Holder for a plasma torch on a pipe cutter. The torch hangs upright; a horizontal bar carries it.

- Torch: barrel 35 mm across, 254 mm long, 0.77 kg. It is taken out often and must not be dented.
- Bar: 14 mm square, square to the torch, with a round end 12.04 mm across and 12 mm long. Its square shoulder stands 31.5 mm from the torch's axis. The joint is permanent and must not twist.
- At the end of the bar's travel, the block that guides it comes within 34 mm of the torch's axis.
- Heat and spatter from the cut below.
- 40 pieces a year.

A split ring grips the barrel all round and won't dent it. I mill it from C360 brass, 31 mm high, with a 35 mm bore and a 5.5 mm wall that can flex. A 2 mm slit runs out through an ear, where one M5 screw closes it: a clear hole in one half, 8 mm of thread in the other.

Opposite the slit a tail, 24 mm wide, holds the bar. The round end is pressed into a 12 mm bore with 0.04 mm of interference, and stops 2 mm short of the torch. A press fit alone could turn, so the bar's square shoulder sits in a slot 14 mm wide and 1.5 mm deep. Slot and 12 mm bore are cut in one set-up, square to the 35 mm bore, which sets the torch upright.

The tail ends 33 mm from the torch's axis, 1 mm clear of the guide block. Fillets of 5.5 mm lead the ring into tail and ear, where it bends.

The model, in FreeCAD:

```python
"""Torch clamp."""

import FreeCAD as App
import Part
from FreeCAD import Vector

PX = Vector(1, 0, 0)
NX = Vector(-1, 0, 0)
PY = Vector(0, 1, 0)
PZ = Vector(0, 0, 1)
CLEARANCE = {3: 3.4, 4: 4.5, 5: 5.5, 6: 6.6, 8: 9, 10: 11, 12: 13.5}

CROSS_W = 14  # width of the square bar, and of the slot for its shoulder
CROSS_SEAT_D = 12
CROSS_SEAT_L = 12
CROSS_SLOT = 1.5  # depth of the slot that clocks the rod in the torch clamp
TORCH_D = 35
COLLAR_D = 46
COLLAR_BELOW = 12
COLLAR_ABOVE = 19
COLLAR_TAIL = 33
COLLAR_EAR = 37
COLLAR_LUG_W = 18
COLLAR_TAIL_W = 24
COLLAR_FILLET = 5.5
SLIT = 2
PINCH_Y = 30
COLLAR_H = COLLAR_BELOW + COLLAR_ABOVE
COLLAR_MID = (COLLAR_ABOVE - COLLAR_BELOW) / 2
COLLAR_SINK = CROSS_SEAT_D + 0.8 + 2 * CROSS_SLOT  # diameter of the seat's lead-in


def block(width, y, length):
    """A full-height block, centred on x, that runs from `y` along +y."""
    return Part.makeBox(width, length, COLLAR_H, Vector(-width / 2, y, -COLLAR_BELOW))


def barrel(diameter):
    """A full-height cylinder about z, with its seam towards the ear."""
    cylinder = Part.makeCylinder(diameter / 2, COLLAR_H, Vector(0, 0, -COLLAR_BELOW))
    return cylinder.rotated(Vector(0, 0, 0), PZ, 90)


def upright_edges(shape):
    """The edges that run the full height of the collar."""
    return [e for e in shape.Edges if abs(e.BoundBox.ZLength - COLLAR_H) < 0.01]


clamp = barrel(COLLAR_D).multiFuse([
    block(COLLAR_TAIL_W, -COLLAR_TAIL, COLLAR_TAIL),
    block(COLLAR_LUG_W, 0, COLLAR_EAR),
]).removeSplitter()
clamp = clamp.makeFillet(1.5, [e for e in upright_edges(clamp) if abs(e.CenterOfMass.y) > COLLAR_D / 2])
clamp = clamp.makeFillet(COLLAR_FILLET, [e for e in upright_edges(clamp) if 1 < abs(e.CenterOfMass.y) < COLLAR_D / 2])
clamp = clamp.cut(barrel(TORCH_D))
clamp = clamp.cut(block(SLIT, 0, COLLAR_EAR))

# Slot and seat for the rod
clamp = clamp.cut(Part.makeBox(COLLAR_TAIL_W, CROSS_SLOT, CROSS_W, Vector(-COLLAR_TAIL_W / 2, -COLLAR_TAIL, -CROSS_W / 2)))
seat = Vector(0, -COLLAR_TAIL, 0)
clamp = clamp.cut(Part.makeCylinder(CROSS_SEAT_D / 2, CROSS_SEAT_L + 6, seat, PY))
clamp = clamp.cut(Part.makeCone(COLLAR_SINK / 2, CROSS_SEAT_D / 2, (COLLAR_SINK - CROSS_SEAT_D) / 2, seat, PY))

# Pinch screw: clearance on one side, thread on the other. Threads stand at their major diameter.
lug = (COLLAR_LUG_W - SLIT) / 2
clamp = clamp.cut(Part.makeCylinder(CLEARANCE[5] / 2, lug, Vector(-COLLAR_LUG_W / 2, PINCH_Y, COLLAR_MID), PX))
clamp = clamp.cut(Part.makeCylinder(5 / 2, lug, Vector(COLLAR_LUG_W / 2, PINCH_Y, COLLAR_MID), NX))

result = clamp.removeSplitter()
Part.show(result)
```
